A chiller's open water tank needs a flat seat round its mouth for a bolted lid. The datum is the centre of the mouth.

- The tank's walls are 2 mm stainless steel, 280 × 400 mm outside. Nothing may narrow the 276 × 396 mm opening by more than its corners.
- The lid is 320 × 440 mm. Its M6 bolts come from above: on each long side at x ±150, y 0, ±105 and ±210, and on each short side at x ±50, y ±210.
- The bolts reach no more than 7 mm below the seat's face.
- A soft gasket 22 mm wide, squeezed to 3 mm, lies between seat and lid.
- Lid and hanging equipment weigh about 40 kg. An earthquake may push on them sideways with 450 N.
- Deionised water and its vapour wet the part.
- Quantity: 400 a year.

The bolts decide the thickness. They come from above, and loose nuts would need a second spanner beneath, so the rim itself is tapped, and 6 mm gives each M6 a thread as deep as its diameter. The tank's own 2 mm edge could hold neither thread nor gasket.

It is one flat ring of stainless steel 304, 320 × 440 mm outside and 276 × 396 mm inside. Laser cutting it whole leaves no joints across the gasket's face, as four welded bars would. The inner edge is flush with the tank's inner wall, so the rim can be welded to the wall's top. The 22 mm width carries the whole gasket.

Fourteen threads lie 10 mm in from the outer edge, at most 105 mm apart. Shared among them, the 450 N is 32 N of shear a bolt. The outer corners have an 8 mm radius. After welding the rim is passivated with the tank.

The model, in OpenSCAD:

```openscad
// Tank rim.

$fn = 96;

eps = 0.5;
SIDES = [-1, 1];
M6 = 6;
TANK_X = 140;
TANK_YS = [420, 820];
TANK_T = 2;
RIM_W = 20;
RIM_T = 6;
TANK_L = TANK_YS[1] - TANK_YS[0];

function corners(size) = [for (u = SIDES, v = SIDES) [u * size[0] / 2, v * size[1] / 2]];

function grown(size, by) = [size[0] + by, size[1] + by];

LID_SCREWS = concat(
    [for (s = SIDES, k = [-2:2]) [s * (TANK_X + RIM_W / 2), k * (TANK_L + RIM_W) / 4]],
    corners([100, TANK_L + RIM_W])
);

// A rectangle with round corners, from one height to another.
module pad(size, r, zs) {
    translate([0, 0, zs[0]])
        linear_extrude(zs[1] - zs[0])
            offset(r)
                square(grown(size, -2 * r), center = true);
}

// Holes for these screws through the rim.
module holes(d, screws) {
    for (p = screws)
        translate([p[0], p[1], -eps])
            cylinder(d = d, h = RIM_T + 2 * eps);
}

LID_SIZE = grown([2 * TANK_X, TANK_L], 2 * RIM_W);
TANK_INSIDE = grown([2 * TANK_X, TANK_L], -2 * TANK_T);

difference() {
    pad(LID_SIZE, 8, [0, RIM_T]);
    pad(TANK_INSIDE, 3, [-eps, RIM_T + eps]);
    holes(M6, LID_SCREWS);
}
```
